- Middle piece of a rod that keeps a robot's tool level. A cast end with a bearing eye goes on each end of it.
- The eyes' centres are 1,350 mm apart.
- Each cast end has a socket 54.3 mm across. Its floor is 145 mm from the eye's centre, its mouth 215 mm.
- A 10 mm pin crosses each socket 182 mm from the eye's centre. Both pins are parallel and carry the whole load.
- Load 19 kN in an emergency stop, pull or push; half of that in normal work.
- Outdoors never; hosed down often.
- 300 a year.

The pins decide the wall, not the rod's length. At 19 kN a 10 mm pin presses on two walls: with 5 mm each that is 19,000 / (2 × 10 × 5) = 190 MPa, well within S355. A 2.5 mm wall would see 380 MPa, and the holes would stretch.

Buckling is far off. Tube of 54 × 5 mm in S355, taken as 1,350 mm long between its eyes, has a slenderness of 78. That is too stocky for Euler's formula; by Johnson's it carries about 200 kN, ten times the load.

So it is stock tube, sawn to 1,058 mm. That leaves 1 mm at each socket's floor, so the pins and not the ends set the length. The two cross holes lie 36 mm from the ends. They are drilled and reamed in one jig, which keeps them parallel and 986 mm apart. The tube is painted against the water.

The part in CadQuery (millimetres):

```python
"""Upper tube."""

import cadquery as cq

UPPER_ARM = 1350
TUBE_D = 54
TUBE_WALL = 5
SOCKET_FROM = 145
CROSS_PIN_Z = 182
CROSS_PIN = (10, 70)

centres = UPPER_ARM

tube_holes = (
    cq.Workplane("XZ")
    .pushPoints([(0, z) for z in (CROSS_PIN_Z, centres - CROSS_PIN_Z)])
    .circle(CROSS_PIN[0] / 2)
    .extrude(TUBE_D, both=True)
)

tube = (
    cq.Workplane("XY")
    .workplane(offset=SOCKET_FROM + 1)
    .circle(TUBE_D / 2)
    .circle(TUBE_D / 2 - TUBE_WALL)
    .extrude(centres - 2 * (SOCKET_FROM + 1))
    .cut(tube_holes)
)

result = tube
```
